- A length of the frame's side sill unbolts so that a 56 kg battery can slide out. This part holds one end of that length to the fixed sill.
- Both sill lengths are 40 × 100 box tube with 4 mm walls, in line, with a 1 mm gap between them.
- Datum: the line of the two screws, 15 mm inside the removable length's end. They are M10 × 16, 42 and 78 mm above the sill's underside, and clamp the tube's inner wall.
- The part sits on the sills' inner faces. The battery's end is 30 mm from the screw line, on the removable side, and its path must stay free.
- Load: the battery thrown sideways at 1 g, 550 N over two ends.
- Wet, gritty, opened by fitters with hand tools. 240 a year.

The screws must find a thread behind a thin tube wall, and that thread has to stay with the frame. A tapped plate welded to the fixed sill's inner face does it. I cut it from 12 mm S355: an M10 × 16 screw passes the 4 mm wall and has 12 left, so it fills the thread and doesn't stick out.

The plate is 70 × 68. It runs 55 mm from the screws toward the fixed sill, which gives 39 mm of overlap for the weld. The other way it ends 15 mm past the screws, so 15 mm stays free beside the battery.

The load is small, under 140 N a screw. The thickness is there for a thread that survives years of opening.

The model, in FreeCAD:

```python
"""Gate lug. x runs from the screws toward the fixed sill; z is up from the ground, with the sill's underside at 138."""

import FreeCAD as App
import Part
from FreeCAD import Vector

HEAVY = 12
GATE_LUG = 30
GATE_SCREWS = (180, 216)


def make_gate_lug():
    # x = 0 is its screws
    height = GATE_SCREWS[1] - GATE_SCREWS[0] + 2 * 16
    part = Part.makeBox(GATE_LUG + 40, HEAVY, height, Vector(-GATE_LUG / 2, -HEAVY / 2, GATE_SCREWS[0] - 16))
    corners = [e for e in part.Edges if abs(e.BoundBox.YLength - HEAVY) < 0.01]
    part = part.makeFillet(4, corners)
    holes = [Part.makeCylinder(10 / 2, HEAVY + 2, Vector(0, -HEAVY / 2 - 1, z), Vector(0, 1, 0)) for z in GATE_SCREWS]
    return part.cut(holes)


result = make_gate_lug()
Part.show(result)
```
